Design a cable lug for a 60 A, 600 V switch box. The same lug serves the three phases and the earth.

It takes one copper or aluminium cable of 14 to 2 AWG, the largest about 7.5 mm across its strands, and the electrician tightens it from the front with a hex key. An M5 screw with an 11 mm conical washer holds the lug down, also from the front. On the phases it sits between ribs 16.6 mm apart; on the earth it sits between two pegs with 16.3 mm between them. These must keep it from turning. The cable arrives parallel to the seat.

Dry indoor air. Four to a box makes 12,000 a year.

Both cable metals are allowed, which suggests tin-plated aluminium. The profile is the same all the way across, so 6061-T6 is extruded to an L section and sawn into 16 mm lengths. That width fits between ribs and pegs with 0.3 mm to spare at the tightest. Drilling and tapping finish it.

The foot is 3 mm thick and 12 mm long, just enough for the 11 mm washer, with a 5.5 mm hole. Behind it stands a block 16 mm long and 26 mm high.

A 10 mm bore takes the 7.5 mm cable with room for loose strands, and leaves 3 mm of wall on each side and 4 mm below. An M8 set screw comes down from the top. The block's height gives it 12 mm of thread above the bore, 1.5 times its diameter, because aluminium threads strip more easily than steel ones.

The part in build123d (millimetres):

```python
"""Lug."""

from build123d import *

CLEAR = {4: 4.5, 5: 5.5}
STRAP_WIDTH = 16
LUG_TANG, LUG_HEIGHT, LUG_SCREW, LUG_AXIS, LUG_BORE = 3, 26, 14, 9, 10  # 14 to 2 AWG
LUG_SECTION = [(-6, 0), (22, 0), (22, LUG_HEIGHT), (6, LUG_HEIGHT), (6, LUG_TANG), (-6, LUG_TANG)]
UP = (Align.CENTER, Align.CENTER, Align.MIN)
CUT = Mode.SUBTRACT


def outline(points, corner=0):
    with BuildSketch() as shape:
        with BuildLine():
            Polyline(points, close=True)
        make_face()
        if corner:
            fillet(shape.vertices(), corner)
    return shape.sketch


def circles(places, d):
    with BuildSketch() as shape:
        with Locations(*places):
            Circle(d / 2)
    return shape.sketch


def prism(plane, height, *shapes, taper=0, both=False):
    with BuildPart() as body:
        with BuildSketch(plane):
            add(shapes)
        extrude(amount=height, taper=taper, both=both)
    return body.part


with BuildPart() as lug:
    with BuildSketch(Plane.XZ):
        add(outline(LUG_SECTION))
    extrude(amount=STRAP_WIDTH / 2, both=True)
    add(prism(Plane.YZ, 2 * LUG_SCREW, circles([(0, LUG_AXIS)], LUG_BORE)), mode=CUT)
    with Locations((LUG_SCREW, 0, LUG_AXIS)):
        Cylinder(8 / 2, LUG_HEIGHT, align=UP, mode=CUT)
    Hole(CLEAR[5] / 2)

result = lug.part
```
